Two folding blades of a drone's propeller swing on pivots between a hub below and a bar above. This is the bar. Datum: its underside, on the rotor's axis.

- Pivots: 28.5 mm to either side of the axis. Each is a steel sleeve of 7.98 mm outside diameter that ends 2 mm above the datum and must be held sideways there.
- An M4 cap screw, with a 7 mm head, passes down each sleeve into the hub and clamps bar, sleeve and hub together.
- A spring washer of 16 mm diameter bears on the underside round each sleeve.
- Each blade pulls outward with 2.1 kN at 6,290 rpm; hub and bar share this equally.
- It spins in dust and damp, so it must be light and symmetrical.
- Quantity: 360 a year, with no tooling.

The bar is a tie between two pivots, pulled by 1.05 kN at each end. I mill it from aluminium 7075-T6 and anodise it. It is 18 mm wide and 3.5 mm thick, with a round eye of 22 mm at the middle.

Each sleeve enters an 8 mm seat, 2 mm deep, in the underside. After its 0.5 mm lead-in, 1.5 mm of wall bears the pull: 1,050 / (1.5 × 8) = 88 MPa. The seat takes more than half the bar's thickness, so a boss of 13 mm, 2 mm high, stands above it and leaves 3.5 mm under the screw's head. The 18 mm width also backs the whole spring washer.

Two windows of 10 × 13 mm, two arcs and a central hole take out mass. The narrowest section is beside a window: two strips of 4 × 3.5 mm, at 37 MPa. All of it is symmetrical about the axis, for balance.

CAD program (build123d, mm):

```python
"""Propeller bar."""

from build123d import *

LEAD_IN = 0.5
LUG_R = 3.2
BLADE_AT = 28.5
BAR_W = 18
SLEEVE_D = 8
SLEEVE_BORE = 4.2
SLEEVE_SEATS = (2.5, 2)
BAR_T, BAR_EYE, BAR_BOSS, BAR_BOSS_H, BAR_HOLE = 3.5, 22, 13, 2, 6
BAR_WINDOW, BAR_WINDOW_AT, BAR_ARC, BAR_ARC_W, BAR_ARC_SPAN = (10, 13), 13.5, 7.2, 2.7, 50
UP = (Align.CENTER, Align.CENTER, Align.MIN)
CUT = Mode.SUBTRACT
FLIP = Rot(180, 0, 0)


def section(points):
    """Half the section of a turned piece, from (radius, height) corners."""
    with BuildSketch(Plane.XZ) as half:
        with BuildLine():
            Polyline(*points, close=True)
        make_face()
    return half.sketch


def turned_part(points):
    with BuildPart() as p:
        revolve(section(points), Axis.Z)
    return p.part


def bore(d, depth):
    """A blind bore from z = 0 down, with its lead-in."""
    return turned_part([(0, 0), (d / 2 + LEAD_IN, 0), (d / 2, -LEAD_IN), (d / 2, -depth), (0, -depth)])


BLADE_PIVOTS = [(0, BLADE_AT), (0, -BLADE_AT)]


def bar_outline(eye):
    with BuildSketch() as s:
        SlotCenterToCenter(2 * BLADE_AT, BAR_W, 90)
        Circle(eye / 2)
        fillet([v for v in s.vertices() if abs(abs(v.X) - BAR_W / 2) < 0.01 and abs(v.Y) < eye / 2], LUG_R)
    return s.sketch


with BuildPart() as p:
    with BuildSketch():
        add(bar_outline(BAR_EYE))
        Circle(BAR_HOLE / 2, mode=CUT)
        with Locations((0, BAR_WINDOW_AT), (0, -BAR_WINDOW_AT)):
            RectangleRounded(*BAR_WINDOW, LUG_R, mode=CUT)
        for a in (0, 180):
            SlotArc(Edge.make_circle(BAR_ARC, start_angle=a - BAR_ARC_SPAN / 2, end_angle=a + BAR_ARC_SPAN / 2), BAR_ARC_W, mode=CUT)
    extrude(amount=BAR_T)
    with Locations(*[(x, y, BAR_T) for x, y in BLADE_PIVOTS]):
        Cylinder(BAR_BOSS / 2, BAR_BOSS_H, align=UP)
        Hole(SLEEVE_BORE / 2)
    with Locations(FLIP), Locations(*BLADE_PIVOTS):
        add(bore(SLEEVE_D, SLEEVE_SEATS[1]), mode=CUT)

result = p.part
```
